Needed: 300 a year of the piece that joins a gear motor to the worm housing below it, in line with the worm, and closes the bearing stack.

Datum: the housing's top face, z up, all on one vertical axis.

- Housing: flange 56 mm, recess 38 mm wide and 2 mm deep, four M4 screws on a 47 mm circle that come from above.
- Bearing stack: its shim ends at z −2 and pushes up with as much as 532 N.
- Worm shaft: ends at z −17. The coupling, 20 mm in diameter, reaches z −3.5.
- Motor: 36 mm body, 0.42 kg, 1.25 N m; centring boss 22 × 2.5; shaft 8 mm, 20 long; four M3 threads 7 deep on a 28 mm circle, at 45 degrees to the M4 screws.

The two shafts must not touch.

Both centrings have to share one axis, so the plate is turned from 6061-T6 and then drilled.

Below, a spigot of 37.95 mm, 2 mm deep, fits the housing's recess and bears on the shim. Above, a pocket of 22.1 mm, 2.7 mm deep, takes the motor's boss. A 12 mm hole passes the shaft.

The flange is 4 mm thick. The motor shaft then ends at z −16, 1 mm above the worm shaft; a flange under 3 mm would let them meet.

The M3 screws go in from below before the plate is fitted. Their heads are countersunk, so the underside stays flat for the shim. With 6 mm of plate, an M3 x 12 screw enters the motor by 6 of its 7 mm.

The M4 holes sit outside the motor's body, with 2 mm between a 7 mm screw head and the 36 mm gearbox.

The part in CadQuery (millimetres):

```python
"""Motor plate. The housing's top face, the brief's z = 0, lies at z = 102.5 here."""

import cadquery as cq

CLEAR = {3: 3.4, 4: 4.5, 5: 5.5, 6: 6.6, 8: 9, 10: 11}
SINK = {3: 6.8, 4: 9, 5: 11.2, 8: 18}
LEAD_IN = 0.5
RUN = 0.05
WORM_BEARING_W = 7
WORM_SPACER = 12
SHIM = 0.5
WORM_SEAT = 50
WORM_STACK = WORM_BEARING_W + WORM_SPACER
WORM_SHIM = WORM_SEAT + WORM_STACK + WORM_BEARING_W
MOTOR_PLATE_Z = WORM_SHIM + 2 * WORM_SPACER + SHIM
QUILL_FLANGE = 56
QUILL_PCD = 47
QUILL_PILOT = 38
QUILL_TOP = MOTOR_PLATE_Z + 2
MOTOR_Z = QUILL_TOP + 4
MOTOR_BOSS = 22
MOTOR_PCD = 28

BORE = 12
BORE_EDGE = 0.3
BOSS_FLOOR = MOTOR_Z - 2.7

pilot_r = (QUILL_PILOT - RUN) / 2
flange_r = QUILL_FLANGE / 2
bore_r = BORE / 2
boss_r = (MOTOR_BOSS + 0.1) / 2

outside = [
    (pilot_r - LEAD_IN, MOTOR_PLATE_Z),
    (pilot_r, MOTOR_PLATE_Z + LEAD_IN),
    (pilot_r, QUILL_TOP),
    (flange_r - LEAD_IN, QUILL_TOP),
    (flange_r, QUILL_TOP + LEAD_IN),
    (flange_r, MOTOR_Z - LEAD_IN),
    (flange_r - LEAD_IN, MOTOR_Z),
]
bore = [
    (boss_r + BORE_EDGE, MOTOR_Z),
    (boss_r, MOTOR_Z - BORE_EDGE),
    (boss_r, BOSS_FLOOR),
    (bore_r + BORE_EDGE, BOSS_FLOOR),
    (bore_r, BOSS_FLOOR - BORE_EDGE),
    (bore_r, MOTOR_PLATE_Z + BORE_EDGE),
    (bore_r + BORE_EDGE, MOTOR_PLATE_Z),
]

plate = (
    cq.Workplane("XZ")
    .polyline(outside + bore)
    .close()
    .revolve(360, (0, 0, 0), (0, 1, 0))
)
plate = (
    plate.faces("<Z")
    .workplane(origin=(0, 0, 0))
    .polarArray(QUILL_PCD / 2, 0, 360, 4)
    .hole(CLEAR[4])
)
plate = (
    plate.faces("<Z")
    .workplane(origin=(0, 0, 0))
    .polarArray(MOTOR_PCD / 2, 45, 360, 4)
    .cskHole(CLEAR[3], SINK[3], 90)
)

result = plate
```
